A robotic mower backs into its dock, where a sprung contact presses on this piece and charges the battery. Each mower has two, so 40,000 a year.

Datum: top of the plastic ledge that carries it, and the upright plane where the dock touches.
- The dock's spring touches 9 mm below the ledge.
- A plastic pad, 16 mm wide, backs that area down to 15 mm; its face is 0.7 mm short of the plane.
- A 2.9 mm tapping screw, 15 mm ahead of the plane, holds the contact and a ring terminal 6.4 mm across.
- Current: 2.5 A at 21 V.
- It is wiped at every docking, and stays wet and dirty outdoors.

An angle does the job: a foot under the screw and a leg down over the pad. At this number it is pierced, bent and cut off in a progressive die.

Phosphor bronze conducts well enough, bends without cracking and does not rust. Nickel plating takes the wiping. Sheet of 0.6 mm fills the 0.7 mm in front of the pad, so the plastic takes the dock's push and the leg need not be stiff.

The piece is 14 mm wide, inside the pad's 16. Beside the 3.2 mm hole that leaves 10.8 × 0.6 = 6.5 mm², or 0.4 A/mm², so it stays cool. The leg is 16 mm long and covers the touching point with room for the mower standing high or low. The foot runs 22 mm, 7 mm past the screw, so the terminal's whole ring lies on metal.

The model, in FreeCAD:

```python
"""Charging contact, drawn upside down: z = 0 is the foot's upper face, 0.6 above the ledge when fitted, and the leg points to +z; y = 0 is the plane where the dock touches."""

import math
import FreeCAD as App
import Part
from FreeCAD import Vector

SMALL_CLEAR = 3.2
SILL = (108, 134, 168, 182)  # plastic bar between the two contacts, as placed in the mower: front, rear, bottom, top; the dock touches 2 behind its rear
CONTACT_SCREW = (121, 60)
CONTACT_W, CONTACT_T = 14, 0.6


def angle_strip(foot, leg, t, r, x0, x1):
    """Sheet bent square: its foot lies on z = 0 toward +y, its leg rises with the outer face at y = 0."""
    c = r + t  # centre of the bend, in y and z
    outer = c - (r + t) * math.sqrt(0.5)
    inner = c - r * math.sqrt(0.5)
    edges = [
        Part.Arc(Vector(x0, 0, c), Vector(x0, outer, outer), Vector(x0, c, 0)).toShape(),
        Part.LineSegment(Vector(x0, c, 0), Vector(x0, foot, 0)).toShape(),
        Part.LineSegment(Vector(x0, foot, 0), Vector(x0, foot, t)).toShape(),
        Part.LineSegment(Vector(x0, foot, t), Vector(x0, c, t)).toShape(),
        Part.Arc(Vector(x0, c, t), Vector(x0, inner, inner), Vector(x0, t, c)).toShape(),
        Part.LineSegment(Vector(x0, t, c), Vector(x0, t, leg)).toShape(),
        Part.LineSegment(Vector(x0, t, leg), Vector(x0, 0, leg)).toShape(),
        Part.LineSegment(Vector(x0, 0, leg), Vector(x0, 0, c)).toShape(),
    ]
    return Part.Face(Part.Wire(edges)).extrude(Vector(x1 - x0, 0, 0))


CONTACT_FOOT, CONTACT_LEG, CONTACT_BEND = 22, 16, 1.8
CONTACT_HOLE = SILL[1] + 2 - CONTACT_SCREW[0]

contact = angle_strip(CONTACT_FOOT, CONTACT_LEG, CONTACT_T, CONTACT_BEND, -CONTACT_W / 2, CONTACT_W / 2)
contact = contact.cut(Part.makeCylinder(SMALL_CLEAR / 2, CONTACT_T + 2, Vector(0, CONTACT_HOLE, -1)))

result = contact
Part.show(result)
```
